Skateboard wheels turn on ball bearings while the axle, its nut and the arm that holds it stand still. At each side of a wheel, a thin part has to pass end thrust between the bearing's inner ring and the still nut or arm, and keep both off the turning parts.

The axle is threaded M8. The inner ring is 12.5 mm across, and the bearing's shield begins at 13 mm. The turning hub stands 0.5 mm proud of the bearing's face, round an opening of 22.8 mm. The arm's end is 17 mm across, and the nut 15 mm over its corners. The place is open to dust and damp. With eight to a board, the yearly need is 800,000.

Price per piece rules at this number, so the part is a flat ring of steel DC01, pierced and blanked in one stroke, tumbled and zinc plated.

Its outside is 12 mm. That keeps it on the 12.5 mm inner ring and off the shield, which a standard M8 washer of 16 mm would rub.

The thickness is 1 mm. The nut and the arm's end both reach out over the shield, and the washer holds them 1 mm off it. The hub's proud 0.5 mm takes nothing from that, as its opening clears the arm by (22.8 − 17) / 2 = 2.9 mm all round, and the nut by more. The 8.2 mm hole passes over the M8 thread. The rim is (12 − 8.2) / 2 = 1.9 mm wide, nearly twice the thickness, which leaves the punch and die enough metal to cut cleanly.

CAD program (FreeCAD, mm):

```python
"""Axle washer."""

import FreeCAD as App
import Part
from FreeCAD import Vector

WASHER_D = 12
WASHER_HOLE = 8.2
WASHER_T = 1
bore = WASHER_HOLE
outside = WASHER_D
height = WASHER_T

result = Part.makeCylinder(outside / 2, height).cut(
    Part.makeCylinder(bore / 2, height)
)
Part.show(result)
```
